A ring gear with teeth on its face drives a robot's forearm, and its height decides the play in the mesh. Your piece lies under the gear and sets that height.

Below it is the inner ring of a roller bearing; above it is the gear's ground seat, 80 to 114 across. Both sit on a spindle 79.96 across. Ten M5 screws on a 97 circle pass through all of them and clamp with about 10 kN each.

The gap is 0.5 nominally and differs from robot to robot. The fitter gauges it, and the mesh should end with 0.015 of play. The flanks lean about 35° from the gear's axis. Grease all round, no relative motion. One goes into each of 1,500 robots a year.

Height turns into play through the leaning flanks. A step of 0.005 changes the play by 2 × 0.005 × tan 35° = 0.007, about half of the 0.015 wanted. So the rings are ground in steps of 0.005 about 0.5, and the fitter picks one.

DC01 sheet is enough. The screws' 100 kN on some 4,900 mm² press it with only 20 MPa. The outline is laser-cut, then both faces are ground, which takes off the cut's burr and makes them parallel.

The ring is 114 across, like the gear's seat, so the seat is backed over its full width. The bore is 80.4, which clears the spindle by 0.2 a side: the gear is centred by the spindle, and the shim mustn't interfere. Ten holes of 5.5 leave more than 5 of metal on both sides.

The part in CadQuery (millimetres):

```python
"""J4 shim."""

import cadquery as cq

CLEARANCE = {3: 3.4, 4: 4.5, 5: 5.5, 6: 6.6, 8: 9, 10: 11, 12: 13.5, 16: 18}
SHIM = 0.5  # nominal; a gear's shims are ground in steps of 0.005, each worth 0.007 of play, and the fitter chooses one

J4_BEARING = (80, 165, -4, 18)  # bore, outside, front and rear face
J4_CIRCLE = 97
J4_SHIM = (J4_BEARING[0] + 0.4, 114, J4_BEARING[3])  # bore, outside, height

bore, outside, height = J4_SHIM

result = (
    cq.Workplane("XY", origin=(0, 0, height))
    .circle(outside / 2)
    .circle(bore / 2)
    .polarArray(J4_CIRCLE / 2, 0, 360, 10)
    .circle(CLEARANCE[5] / 2)
    .extrude(SHIM)
)
```
